A stabilised camera ball, 68 mm across, hangs in a drone's belly from this bracket; 60 a year. From the ball's centre (x forward, z up), four rubber buffers with M3 threads end at x = −34 and 22, y = ±52, z = 43 mm, a deck lies at z = 56 and a bulkhead at x = −65. The roll motor, 35 mm across, bolts on with its rear face at x = −57 by four M2 screws on a 20 mm circle; the fork it turns has its back at x = −42, with two 3.8 mm screw heads, 2 mm high, 22 mm from the axis at y = ±22, and must be stopped 80 degrees each way. Three thin cables come over the bracket and down its back, two of them on through the motor's 7 mm bore; they need tying down, and a landing loads the ball's centre with 52 N when the heaviest camera, 0.8 kg with its gimbal, is fitted.

The bracket reaches over the ball to a motor behind it, so it is an L: a 5 mm top plate on the buffers and a 3 mm post down to the motor. Plate, post, gussets and stop are milled in one piece from aluminium 6061-T6. The inner corners may keep the cutter's radius, up to 4 mm, and all edges are broken so that they don't chafe the cables.

Two cross-arms, 10 mm wide, spread the buffers round the ball, and the load falls only 6 mm from their middle. A finger 3.8 mm wide hangs from the plate into the path of the fork's screw heads. They meet it when 22 x sin(a) = 3.8, at 10 degrees from upright, which gives the 80 degrees. Slots in plate and post take cable ties.

The post is the weak place. At the gussets' lower ends its section modulus is about 30 mm³, so 52 N x 57 mm makes 100 MPa, about twice what PA12 bears. In that plastic it would suit a ball of about 0.25 kg, at 31 MPa, and fail the landing with the full 0.8 kg. In PA12 the post would have to be 6 mm thick, at 27 MPa, and that leaves 2 mm before the bulkhead, too little for the tied cables. So the bracket is aluminium, and the 3 mm post holds: 100 MPa against a yield of about 275, for some 40 g more than in PA12.

The model, in CadQuery:

```python
"""Gimbal hanger. Stands on four dampers round the ball, and carries the roll motor behind it.

x points forward, z up; the ball's centre is at (268, 0, 55), not at the origin.
Milled from aluminium 6061-T6: inner corners may keep the cutter's radius, up to 4; edges broken."""

import cadquery as cq

SIDES = (1, -1)  # left, right
LEAD_IN = 0.5
CLEAR = {2: 2.4, 2.5: 2.9, 3: 3.4, 4: 4.5, 5: 5.5}  # clearance holes
GIMBAL_X = 268
GIMBAL_Z = 55
TORQUER_H = 15
TORQUER_PCD = 20
FORK_T = 2
FORK_BASE = 40
FORK_HOLE = 12.2
HANGER_Z, HANGER_T, HANGER_TOP_T, HANGER_W, HANGER_TIE = 98, 3, 5, 30, 26
DAMPERS = (56, 104)
DAMPER_X = 262
DAMPER_D = 8
ROLL_STOP_R = 22
ROLL_STOP_W = 3.8
HANGER_X = FORK_BASE + FORK_T + TORQUER_H  # behind the ball

x = GIMBAL_X - HANGER_X

spine = cq.Workplane("XY", origin=(x - HANGER_T, 0, HANGER_Z)).box(
    DAMPER_X + DAMPERS[0] / 2 - x, HANGER_W, HANGER_TOP_T, centered=(False, True, False)
)
top = (
    cq.Workplane("XY", origin=(DAMPER_X, 0, HANGER_Z))
    .rarray(DAMPERS[0], 1, 2, 1)
    .slot2D(DAMPERS[1] + DAMPER_D + 2, DAMPER_D + 2, 90)
    .extrude(HANGER_TOP_T)
    .union(spine)
    .rarray(1, 13, 1, 2)
    .slot2D(36, 5)  # for cable ties
    .cutBlind(HANGER_TOP_T)
    .rarray(DAMPERS[0], DAMPERS[1], 2, 2)
    .circle(CLEAR[3] / 2)
    .cutBlind(HANGER_TOP_T)
)

back = (
    cq.Workplane("YZ", origin=(x, 0, GIMBAL_Z))
    .circle(HANGER_W / 2)
    .extrude(-HANGER_T)
    .moveTo(0, (HANGER_Z - GIMBAL_Z) / 2)
    .rect(HANGER_W, HANGER_Z - GIMBAL_Z)
    .extrude(-HANGER_T)
    .moveTo(0, 0)
    .circle(FORK_HOLE / 2 + 1)
    .cutBlind(-HANGER_T)
    .polarArray(TORQUER_PCD / 2, 45, 360, 4)
    .circle(CLEAR[2] / 2)
    .cutBlind(-HANGER_T)
    .pushPoints([(side * 5.5, HANGER_TIE) for side in SIDES])
    .slot2D(16, 3, 90)
    .cutBlind(-HANGER_T)
)

hanger = top.union(back).edges("|Y").edges(">Z").edges("<X").fillet(4)

for side in SIDES:  # gussets
    hanger = hanger.union(
        cq.Workplane("XZ", origin=(0, side * (HANGER_W / 2 - 1), 0))
        .polyline([(x, GIMBAL_Z + 16), (x + 13, HANGER_Z), (x, HANGER_Z)])
        .close()
        .extrude(1, both=True)
    )

# the fork's stop screws meet this finger
finger_h = HANGER_Z - GIMBAL_Z - ROLL_STOP_R + 3
finger = cq.Workplane(
    "XY", origin=(GIMBAL_X - FORK_BASE - FORK_T - LEAD_IN - 6, 0, HANGER_Z - finger_h)
).box(6, ROLL_STOP_W, finger_h, centered=(False, True, False))

result = hanger.union(finger)
```
